Two hooked vent pipes stand on the deck of a model bathyscaphe used in swimming pools. Each is bonded into a 5.3 mm socket; from the socket's floor it is 16 mm up to the deck. A 3 mm hole under the floor opens into the flooded float, so the pipe must fill and drain freely. It should rise to about 107 mm above the floor, level with the tower, then turn over aft and point down. A round bead, 6 mm long with a 5.1 mm bore, is bonded on the downturned end. Visitors catch hold of the pipes: allow 20 N aft at 95.5 mm above the socket's floor. We need 40 a year.

The pipe has to be open, slim and stiff enough to be grabbed. Brass tube of 5 mm with a 1 mm wall fits the socket and matches the 3 mm hole below it. It bends on simple tooling and takes nickel plating against pool water.

The load acts 79.5 mm above the deck: 20 x 79.5 = 1,590 N mm. On a section modulus of 10.7 mm³ that is 149 MPa. A 0.5 mm wall would see about 220, so the thicker wall is worth its few grams up there. The temper matters too: annealed brass yields at about 100 to 140 MPa and would stay bent, while hard-drawn tube bears over 300. Order it hard-drawn, and anneal only what lies more than 80 mm above the foot before bending the hook; the load puts no more than 29 MPa on that part.

The straight leg is 95.5 mm, followed by a half turn of 9 mm radius, which puts the top at 107 mm. The end then drops 10 mm straight. The bead covers 6 of those, so it sits on straight tube and not on the bend.

CAD program (FreeCAD, mm):

```python
"""Vent pipe."""

import FreeCAD as App
import Part
from FreeCAD import Vector

PIPE_D = 5
PIPE_WALL = 1
PIPE_RISE = 95.5
HOOK_R = 9
HOOK_DROP = 10


def hooked_rod(radius):
    rise = Part.makeCylinder(radius, PIPE_RISE)
    disc = Part.Face(Part.Wire(Part.makeCircle(radius, Vector(0, 0, PIPE_RISE))))
    bend = disc.revolve(Vector(HOOK_R, 0, PIPE_RISE), Vector(0, 1, 0), 180)
    drop = Part.makeCylinder(radius, HOOK_DROP, Vector(2 * HOOK_R, 0, PIPE_RISE - HOOK_DROP))
    return rise.fuse([bend, drop]).removeSplitter()


pipe = hooked_rod(PIPE_D / 2).cut(hooked_rod(PIPE_D / 2 - PIPE_WALL))

result = pipe
Part.show(result)
```
